The wound stator of an outdoor turbine generator needs a frame that holds its core, centres both end covers around a rotor gap of 1 mm, and sheds 140 W into still air of up to 40 °C, helped by about 0.1 m² of cover and foot surface. Measured from the front cover's joint face, the steel core, 160 mm u6, runs from 20 to 94 mm, with a 4 × 4 × 40 mm key standing 2 mm proud at 45° above the horizontal, and the rear cover's joint face lies at 120 mm. The covers' spigots are 4 mm long, 158.96 mm across in front and 159.96 mm behind, and their M8 screws, eight to each cover on a 176 mm circle from 22.5° off the horizontal, reach up to 18.4 mm past the joint; braking torque peaks at 57 N m, the room ends 110 mm from the axis, and 1,500 are needed a year.

Cooling, key and screws all suit one constant section, so I extrude the housing in aluminium 6063-T6, then bore, tap and powder coat it. Forty fins 8 mm high and eight ribs give about 0.15 m². With the covers and feet, at an estimated 10.5 W/m²K, it warms by 140 / (0.25 × 10.5) = 53 K, to 93 °C; this is to be tested.

The 160 H7 bore is at least 0.15 mm tight on the core. Aluminium outgrows steel, so the grip ends after 0.15 / (160 × 11.7 × 10⁻⁶) = 80 K, near 100 °C. Above that, the key in its 4.4 mm groove takes the torque.

The front is bored to 159 mm, which leaves a 0.5 mm step to stop the core. Both bores are cut in one chucking, so core and covers share an axis. An M8 thread on a radius of 88 mm would leave no wall inside the fin roots, at 92 mm, so ribs 13 mm wide carry the metal out to 100 mm.

The model, in CadQuery:

```python
"""Housing."""

import math
import cadquery as cq

BODY_D = 200
FRONT_RIM = 10
HOUSING_L = 120
LEAD_IN = 0.7
SCREW_D = 8
SCREW_CORE = 6.8
SCREW_CIRCLE = 176
SCREWS = 8
SCREW_START = 180 / SCREWS
SCREW_ANGLES = [SCREW_START + k * 360 / SCREWS for k in range(SCREWS)]
TAP_DEPTH, DRILL_DEPTH = 21, 26
FIN_ROOT_D = 184
FIN_PLACES = 48  # every sixth is a screw rib
FIN_TIP, FIN_BASE = 2, 2.6
FIN_TIP_R, FIN_ROOT_R = 0.6, 1
RIB_W = 13
FRONT_SEAT_D = 159  # its step stops the core
SEAT_CORNER_R = 0.4
CORE_D = 160
CORE_X = 30
CORE_KEY_ANGLE = 45
KEY_GROOVE_W, KEY_GROOVE_DEPTH, KEY_GROOVE_R = 4.4, 2.8, 0.6  # extruded, so open at both ends of the bore
UNDERCUT_W, UNDERCUT_ANGLE = 2.5, 15  # relief in the bore at the step, so that the core's edge seats squarely


def housing_profile():
    """The outside of the extrusion: a tube with fins and screw ribs."""
    root, tip = FIN_ROOT_D / 2, BODY_D / 2
    fin = (
        cq.Workplane("XY")
        .polyline([(root - 1, -FIN_BASE / 2), (tip, -FIN_TIP / 2), (tip, FIN_TIP / 2), (root - 1, FIN_BASE / 2)])
        .close()
        .extrude(HOUSING_L)
        .edges("|Z and >X")
        .fillet(FIN_TIP_R)
        .val()
    )
    places = [k * 360 / FIN_PLACES for k in range(FIN_PLACES)]
    fins = cq.Workplane("XY").newObject(
        [fin.rotate((0, 0, 0), (0, 0, 1), angle) for angle in places if angle not in SCREW_ANGLES]
    )
    return (
        cq.Workplane("XY")
        .circle(root)
        .extrude(HOUSING_L)
        .polarArray(tip - RIB_W, SCREW_START, 360, SCREWS)
        .slot2D(2 * RIB_W, RIB_W)
        .extrude(HOUSING_L)
        .union(fins)
        .edges("|Z")
        .filter(lambda e: abs(math.hypot(e.Center().x, e.Center().y) - root) < 0.01)
        .fillet(FIN_ROOT_R)
    )


def key_groove():
    floor = CORE_D / 2 + KEY_GROOVE_DEPTH
    return (
        cq.Workplane("XY")
        .box(floor, KEY_GROOVE_W, HOUSING_L, centered=(False, True, False))
        .edges("|Z and >X")
        .fillet(KEY_GROOVE_R)
        .rotate((0, 0, 0), (0, 0, 1), CORE_KEY_ANGLE)
    )


front, rear, step = FRONT_SEAT_D / 2, CORE_D / 2, CORE_X - FRONT_RIM
ramp = SEAT_CORNER_R / math.tan(math.radians(UNDERCUT_ANGLE))
bore = (
    cq.Workplane("XZ")
    .lineTo(front + LEAD_IN, 0)
    .lineTo(front, LEAD_IN)
    .lineTo(front, step)
    .lineTo(rear, step)
    .tangentArcPoint((SEAT_CORNER_R, SEAT_CORNER_R))
    .lineTo(rear + SEAT_CORNER_R, step + UNDERCUT_W - ramp)
    .lineTo(rear, step + UNDERCUT_W)
    .lineTo(rear, HOUSING_L - LEAD_IN)
    .lineTo(rear + LEAD_IN, HOUSING_L)
    .lineTo(0, HOUSING_L)
    .close()
    .revolve(360, (0, 0, 0), (0, 1, 0))
)

housing = housing_profile().cut(key_groove()).cut(bore)
for end in (cq.Workplane("YX"), cq.Workplane("XY", origin=(0, 0, HOUSING_L))):
    housing = (
        housing.copyWorkplane(end)
        .polarArray(SCREW_CIRCLE / 2, SCREW_START, 360, SCREWS)
        .cboreHole(SCREW_CORE, SCREW_D, TAP_DEPTH, DRILL_DEPTH)  # tapped M8
    )

result = housing
```
